Under the spinning tubes of a mini centrifuge, the motor's mount must be covered against drips and fingers. Zero height is the deck on which this part stands; sizes in mm.

- Deck: three 3.2 holes at a radius of 23.5, at 30, 150 and 270 degrees, for 2.9 thread-forming screws from below. A round kerb, outer radius 30.9 and 3.3 high, is there to centre the part.
- Inside: three mounting screws at a radius of 21, at 90, 210 and 330 degrees, whose heads end at 7.4.
- Through the middle: the rotor's sleeve, up to 11.6 across, turning. The rotor's floor passes at 24.5.
- Above: the tubes sweep a cone on whose underside radius plus height is 41.4.
- Drips from the rotor must not run into the middle hole.
- Wiped with 70% ethanol. No screws may show from above.
- Needed: 20,000 a year.

The tubes' sweep gives the form: a cone that slopes at nearly the same 45 degrees, from a radius of 36.5 mm at the deck to 19 mm at its top. The gap to the tubes is least at the rim, about 2.8 mm. It sheds drips outward, beyond the kerb.

The middle hole is 14.5 mm across and leaves the sleeve about 1.5 mm all round. A collar 4 mm high stands round it and ends 3 mm below the rotor's floor, which roofs it. Liquid on the top therefore runs down the cone and not into the hole.

It is injection-moulded in ABS with 2 mm walls, and everything draws straight along the axis, so the mould needs no slides. Three bosses with 2.4 mm pilot holes hang inside and take the screws from below. The inner slope passes the kerb's top edge with about 0.25 mm to spare, which centres the part.

The model, in CadQuery:

```python
"""Motor cover. Heights count from the bench, so the deck, the brief's zero, lies at 56."""

import math
import cadquery as cq

RIB_DRAFT = 0.6
DECK_Z = 56
COVER_R, COVER_LIP, COVER_TOP_R, COVER_Z, COVER_WALL = 36.5, 1, 19, 73.5, 2
COVER_HOLE, COVER_SCREW_R = 14.5, 23.5
COLLAR_T = 1.5
COLLAR_H = 4
PILOT_D = 2.4
SCREW_BOSS_D = 6
COVER_SCREWS = [(COVER_SCREW_R * math.cos(math.radians(a)), COVER_SCREW_R * math.sin(math.radians(a)))
                for a in (30, 150, 270)]


def tan(angle):
    return math.tan(math.radians(angle))


def boss(at, z0, z1, d=SCREW_BOSS_D, pilot=PILOT_D):
    """A boss from its root at z0 to its end at z1, cored to the root; as a rule for a thread-forming screw."""
    high, grow = abs(z1 - z0), abs(z1 - z0) * tan(RIB_DRAFT)
    end, to_root = cq.Vector(at[0], at[1], z1), cq.Vector(0, 0, z0 - z1)
    post = cq.Solid.makeCone(d / 2, d / 2 + grow, high, end, to_root)
    core = cq.Solid.makeCone(pilot / 2, pilot / 2 - grow, high, end, to_root)
    return cq.Workplane(obj=post).cut(cq.Workplane(obj=core))


def cover_body(inset=0):
    """The motor cover's solid form; taken in by a wall it is the room inside."""
    shift = inset * tan(22.5)
    return (
        cq.Workplane("XZ")
        .polyline([(0, DECK_Z), (COVER_R - inset, DECK_Z),
                   (COVER_R - inset - 0.05, DECK_Z + max(COVER_LIP - shift, 0.2)),
                   (COVER_TOP_R - shift, COVER_Z - inset), (0, COVER_Z - inset)])
        .close()
        .revolve(360, (0, 0, 0), (0, 1, 0))
        .faces(">Z").edges().fillet(4 - inset)
    )


cover = cover_body().cut(cover_body(COVER_WALL))
for at in COVER_SCREWS:
    cover = cover.union(boss(at, COVER_Z, DECK_Z).intersect(cover_body(COVER_WALL / 2)))
cover = cover.cut(cq.Workplane("XY").workplane(offset=DECK_Z - 1).circle(COVER_HOLE / 2).extrude(COVER_Z - DECK_Z + 2))
collar_bore = COVER_HOLE + 2 * COLLAR_H * tan(RIB_DRAFT)  # the rotor's floor roofs this collar
cover = cover.union(boss((0, 0), COVER_Z, COVER_Z + COLLAR_H, collar_bore + 2 * COLLAR_T, collar_bore))

result = cover
```
